Housing of a three-jaw air gripper: cylinder below, jaw guides above. Heights are from its lower face, angles about the axis.

- Piston: 100 bore, upper stop at 32. Above it a bush 38 × 6, then an O-ring 30 × 2.5; rod 30.
- Base plate: 127 across, spigot 102 × 5; M5 screws on a 114 circle, 20° either side of each jaw; 4 mm dowel on it at 270°. Opening air leaves at x −15, y 54.
- Jaws at 30°, 150°, 270°: soles at 46, feet 52 × 15, necks 39. Wedge arms, 24 wide, reach 33.5 out and 2 below the soles.
- At 90°, 210°, 330°: M3 cover screws on a 68 circle, cover 77 across, seated at 69; M6 mounting screws on 115.
- G1/8 fittings at 90°; T-slot switches facing magnets at 190° and 350°.

Loads: 0.7 MPa; 1,230 N a jaw, 94 above its sole. Coolant, chips. 600 yearly.

The jaws tip under 1,230 N at 94 mm and try to lift the lips that hold their feet. The lips are therefore 9 mm thick with 1 mm root radii, in 7075-T6, and their undersides rise 0.04 mm over the last 10 mm so that a tipped foot doesn't bear on the ends.

The guides need length and the cylinder doesn't, so a head of 150 sits on a barrel of 127. Both are turned. The T-slots, 54 × 15 under a 39 neck, are milled out through the rim, where a disc cutter can enter.

The bore is cut to 100.03 to allow for hard anodising and honing. A cone from the 102 mouth leads the piston seal in. Closing air enters through the ceiling and opening air goes down a 5.5 riser in the wall, so no hole breaks the bore.

The upper 24 mm of each switch groove has no lips, so switches go in from the side.

CAD program (CadQuery, mm):

```python
"""Body. Cylinder below, three T-slots above; z = 0 is the face on the base plate."""

from math import radians, tan
import cadquery as cq

JAW_ANGLES = (270, 30, 150)
FLAT_ANGLES = (90, 210, 330)
CHANNEL_TURN = 15  # from a side flat to its switch channel
CHANNEL_ANGLES = (FLAT_ANGLES[2] + CHANNEL_TURN, FLAT_ANGLES[1] - CHANNEL_TURN)
PIN_ANGLE = JAW_ANGLES[0]  # the base plate's dowel
BORE_D = 100  # H8 when coated and honed
HARD_COAT = 0.03  # hard anodising of the body; half of it stands out of each face
EDGE = 0.5  # chamfers and lead-ins
BREAK = 0.3  # small chamfers, mouths of holes
LEAD_L, LEAD_ANGLE = 1.5, 20  # lead-in for seals
M3 = (3, 0.5, 2.5)
M5 = (5, 0.8, 4.2)
G1_8 = (9.73, 0.907, 8.8)  # ISO 228
DRILL_POINT = 140
REAM_STOCK, REAM_ROOM = 0.2, 1  # a reamed hole is drilled this much smaller and deeper
BARREL_D, BODY_H = 127, 70
HEAD_D, HEAD_H = 150, 33
FLAT_R = BARREL_D / 2 + 0.1  # the cutter just clears the barrel
HEAD_Z = BODY_H - HEAD_H
NECK_W, LIP_T = 39, 9
SLOT_W, SLOT_H = 54, 15
LIP_Z = BODY_H - LIP_T
FLOOR_Z = LIP_Z - SLOT_H
LIP_ROOT_R = 1  # against fatigue; the foot runs clear of it
LIP_CROWN_L, LIP_CROWN = 10, 0.04  # the lips' undersides rise to the rim, so that a tipped jaw doesn't bear on their ends
RELIEF_W, RELIEF_DEPTH = 22, 1
POCKET_W, POCKET_R, POCKET_DEPTH = 26, 36, 3  # room for the wedge's arms
POCKET_HUB_D, POCKET_CORNER = 38, 6.5
BORE_L = 32
BORE_CUT_D = BORE_D + HARD_COAT
MOUTH_D = 102  # takes the spigot; the piston's seal passes it freely, and is led into the bore by a cone
BUSH_D, BUSH_L = 38, 6
GLAND_D, GLAND_L = 34.2, 3.3  # pocket of the rod seal
ROD_HOLE_D = 30.4
RECESS_D, RECESS_DEPTH = 78, 1
MOUNT_PCD, MOUNT_D = 115, 6.6
NOTCH_W, NOTCH_DEPTH = 11, 6  # seats for ISO 4762 M6 heads
CHANNEL_W, CHANNEL_R = 20, 62
GROOVE_PITCH = 10
GROOVE_W, GROOVE_H, SLIT_W, GROOVE_DEPTH = 6.5, 3.3, 5.2, 4.5  # the standard T-slot of cylinder switches (Festo slot 8)
GROOVE_R = CHANNEL_R - GROOVE_DEPTH
ENTRY_L = 24  # the top of each groove has no lips, so that a switch is changed on the mounted gripper
WINDOW_R, WINDOW_H, WINDOW_W = 57, 4, 5.5
WINDOW_DEPTH, WINDOW_CORNER = 5, 1.1  # round corners
PORT_X, PORT_Z = 15, 45  # two G1/8 ports in the rear flat
PORT_TAPPED, PORT_DRILLED = 6.5, 9
RISER_D, RISER_Y, RISER_L = 5.5, 54, 64  # from the opening port down the cylinder's wall
FACE_PLUG_D, FACE_PLUG_L, FACE_PLUG_SUNK = 6, 8, 0.5
DUCT_D = 3
FEED_D, FEED_Y = 4, 44  # from the closing port to above the piston
FEED_IN, FEED_UP = FLAT_R - FEED_Y + 1, PORT_Z - BORE_L + 0.5
SPIGOT_H = 5
SCREW_PCD, SCREW_SPREAD = 114, 20
SCREW_ANGLES = [a + side * SCREW_SPREAD for a in JAW_ANGLES for side in (-1, 1)]
SCREW_TAPPED = 11.5
SCREW_DRILLED = 14
BASE_PIN_D = 4
BASE_PIN_IN = 7
COVER_PCD = 68
COVER_TAPPED = 5.5
COVER_DRILLED = 7
LEAD_R = LEAD_L * tan(radians(LEAD_ANGLE))
BORE_Z = SPIGOT_H + (MOUTH_D - BORE_CUT_D) / 2 / tan(radians(LEAD_ANGLE))  # in the body, where the cone ends
LIP_TIP_R = ((HEAD_D / 2) ** 2 - (NECK_W / 2) ** 2) ** 0.5


def cut_turned(part, tool, angles):
    """Cuts the tool, drawn along +x, in each direction about the axis."""
    for angle in angles:
        part = part.cut(tool.rotate((0, 0, 0), (0, 0, 1), angle))
    return part


def point_length(d, point=DRILL_POINT):
    return d / 2 / tan(radians(point / 2))


def revolved(points):
    """A closed (r, z) profile, turned about the z axis."""
    return cq.Workplane("XZ").polyline(points).close().revolve(360, (0, 0, 0), (0, 1, 0))


def drilled(d, depth):
    """A blind hole with its drill point, down from the origin."""
    return revolved([(0, 0), (d / 2, 0), (d / 2, -depth), (0, -depth - point_length(d))])


def stepped(d, depth, drill_d, drill_depth):
    """A drilled hole, widened to a lesser depth, with a chamfered mouth."""
    return revolved([(0, 0), (d / 2 + BREAK, 0), (d / 2, -BREAK), (d / 2, -depth), (drill_d / 2, -depth),
                     (drill_d / 2, -drill_depth), (0, -drill_depth - point_length(drill_d))])


def tapped(thread, depth, drill_depth):
    """A blind tapped hole, down from the origin."""
    major, _, core = thread
    return stepped(major, depth, core, drill_depth)


def dowel_hole(d, depth):
    """A blind reamed hole, down from the origin."""
    return stepped(d, depth, d - REAM_STOCK, depth + REAM_ROOM)


def upturned(tool):
    """The same hole, up from the origin."""
    return tool.rotate((0, 0, 0), (1, 0, 0), 180)


def from_rear(tool):
    """The same hole, from the origin towards -y."""
    return tool.rotate((0, 0, 0), (1, 0, 0), -90)


# Head with three flats, on the barrel
body = cq.Workplane("XY", origin=(0, 0, HEAD_Z)).circle(HEAD_D / 2).extrude(HEAD_H)
flat = cq.Workplane("XY", origin=(FLAT_R, 0, HEAD_Z)).box(HEAD_D, HEAD_D, HEAD_H, centered=(False, True, False))
body = cut_turned(body, flat, FLAT_ANGLES)
body = body.faces(">Z").edges().chamfer(EDGE)
body = body.union(cq.Workplane("XY").circle(BARREL_D / 2).extrude(HEAD_Z))

# Mouth, bore, bush seat, seal pocket and rod hole
body = body.cut(revolved([
    (0, 0), (MOUTH_D / 2 + LEAD_R, 0), (MOUTH_D / 2, LEAD_L), (MOUTH_D / 2, SPIGOT_H), (BORE_CUT_D / 2, BORE_Z), (BORE_CUT_D / 2, BORE_L),
    (BUSH_D / 2 + EDGE, BORE_L), (BUSH_D / 2, BORE_L + EDGE), (BUSH_D / 2, BORE_L + BUSH_L),
    (GLAND_D / 2, BORE_L + BUSH_L), (GLAND_D / 2, BORE_L + BUSH_L + GLAND_L),
    (ROD_HOLE_D / 2, BORE_L + BUSH_L + GLAND_L), (ROD_HOLE_D / 2, FLOOR_Z), (0, FLOOR_Z)]))

# Recess for the cover, and its threads
body = body.cut(cq.Workplane("XY", origin=(0, 0, BODY_H)).circle(RECESS_D / 2).extrude(-RECESS_DEPTH))
cover_thread = tapped(M3, COVER_TAPPED, COVER_DRILLED).translate((COVER_PCD / 2, 0, BODY_H - RECESS_DEPTH))
body = cut_turned(body, cover_thread, FLAT_ANGLES)

# T-slots, with round roots, broken edges, a crown and a lead-in on the lips, and a relief along the floor
neck, foot, relief = NECK_W / 2, SLOT_W / 2, RELIEF_W / 2
slot = (
    cq.Workplane("YZ")
    .polyline([(0, FLOOR_Z - RELIEF_DEPTH), (relief, FLOOR_Z - RELIEF_DEPTH), (relief, FLOOR_Z), (foot, FLOOR_Z), (foot, LIP_Z - LIP_ROOT_R)])
    .tangentArcPoint((-LIP_ROOT_R, LIP_ROOT_R))
    .polyline([(neck + BREAK, LIP_Z), (neck, LIP_Z + BREAK), (neck, BODY_H - BREAK), (neck + BREAK, BODY_H), (0, BODY_H)], includeCurrent=True)
    .mirrorY()
    .extrude(HEAD_D)
)
crown_outline = cq.Workplane("YZ", origin=(LIP_TIP_R - LIP_CROWN_L, 0, LIP_Z - SLOT_H / 4)).rect(SLOT_W, SLOT_H / 2)
crown_face = cq.Face.makeFromWires(crown_outline.val())
crown_face = crown_face.fillet2D(LIP_ROOT_R, crown_face.Vertices())
crown = cq.Workplane(obj=cq.Solid.extrudeLinear(crown_face, cq.Vector(2 * LIP_CROWN_L, 0, 2 * LIP_CROWN)))
lead_in = (
    cq.Workplane("XY", origin=(LIP_TIP_R - EDGE, 0, LIP_Z))
    .polyline([(0, -neck), (2 * EDGE, -neck - 2 * EDGE), (LIP_T, 0), (2 * EDGE, neck + 2 * EDGE), (0, neck)])
    .close()
    .extrude(LIP_T)
)
for tool in (slot, crown, lead_in):
    body = cut_turned(body, tool, JAW_ANGLES)

# Pocket for the wedge
body = body.cut(cq.Workplane("XY", origin=(0, 0, FLOOR_Z)).circle(POCKET_HUB_D / 2).extrude(-POCKET_DEPTH))
arm = (
    cq.Workplane("XY", origin=(0, 0, FLOOR_Z - POCKET_DEPTH))
    .box(POCKET_R, POCKET_W, POCKET_DEPTH, centered=(False, True, False))
    .edges("|Z")
    .fillet(POCKET_CORNER)
)
body = cut_turned(body, arm, JAW_ANGLES)

# Mounting holes with open counterbores
notch = (
    cq.Workplane("XY", origin=(MOUNT_PCD / 2 + NOTCH_W / 2, 0, BODY_H))
    .slot2D(2 * NOTCH_W, NOTCH_W)
    .extrude(-NOTCH_DEPTH)
)
body = cut_turned(body, notch, FLAT_ANGLES)
face_centre = cq.Vector(0, 0, BODY_H)
body = (
    body.faces(">Z")
    .edges()
    .filter(lambda edge: edge.Length() < 2 * NOTCH_W and (edge.Center() - face_centre).Length < FLAT_R)
    .chamfer(BREAK)
)
mount_hole = cq.Workplane("XY", origin=(MOUNT_PCD / 2, 0, 0)).circle(MOUNT_D / 2).extrude(BODY_H)
body = cut_turned(body, mount_hole, FLAT_ANGLES)

# Switch channels, each with two T-grooves that end in windows in the face
channel = cq.Workplane("XY", origin=(CHANNEL_R, 0, 0)).box(CHANNEL_W, CHANNEL_W, BODY_H, centered=(False, True, False))
body = cut_turned(body, channel, CHANNEL_ANGLES)
end = BODY_H - WINDOW_DEPTH
for length, width, height in ((end, GROOVE_W, GROOVE_H), (end, SLIT_W, GROOVE_DEPTH), (ENTRY_L, GROOVE_W, GROOVE_DEPTH)):
    grooves = (
        cq.Workplane("YZ", origin=(GROOVE_R, 0, end - length / 2))
        .rarray(GROOVE_PITCH, GROOVE_PITCH, 2, 1)
        .slot2D(length + width, width, 90)
        .extrude(height)
    )
    body = cut_turned(body, grooves, CHANNEL_ANGLES)
windows = (
    cq.Workplane("XY", origin=(WINDOW_R + WINDOW_H / 2, 0, BODY_H))
    .rarray(GROOVE_PITCH, GROOVE_PITCH, 1, 2)
    .rect(WINDOW_H, WINDOW_W)
    .extrude(-WINDOW_DEPTH)
    .edges("|Z")
    .fillet(WINDOW_CORNER)
)
body = cut_turned(body, windows, CHANNEL_ANGLES)

# Ports
port = from_rear(tapped(G1_8, PORT_TAPPED, PORT_DRILLED))
for x in (-PORT_X, PORT_X):
    body = body.cut(port.translate((x, FLAT_R, PORT_Z)))

# Opening passage: a riser, plugged in the face, down to the base plate
riser = stepped(FACE_PLUG_D, FACE_PLUG_SUNK + FACE_PLUG_L, RISER_D, RISER_L)
body = body.cut(riser.translate((-PORT_X, RISER_Y, BODY_H)))
body = body.cut(cq.Workplane("XY", origin=(-PORT_X, RISER_Y, 0)).circle(DUCT_D / 2).extrude(BODY_H))

# Closing passage, into the cylinder's ceiling
body = body.cut(from_rear(drilled(FEED_D, FEED_IN)).translate((PORT_X, FLAT_R, PORT_Z)))
body = body.cut(upturned(drilled(FEED_D, FEED_UP)).translate((PORT_X, FEED_Y, BORE_L)))

# Threads and dowel hole for the base plate
screw_thread = upturned(tapped(M5, SCREW_TAPPED, SCREW_DRILLED)).translate((SCREW_PCD / 2, 0, 0))
body = cut_turned(body, screw_thread, SCREW_ANGLES)
base_pin_hole = upturned(dowel_hole(BASE_PIN_D, BASE_PIN_IN)).translate((SCREW_PCD / 2, 0, 0))
body = cut_turned(body, base_pin_hole, [PIN_ANGLE])

result = body
```
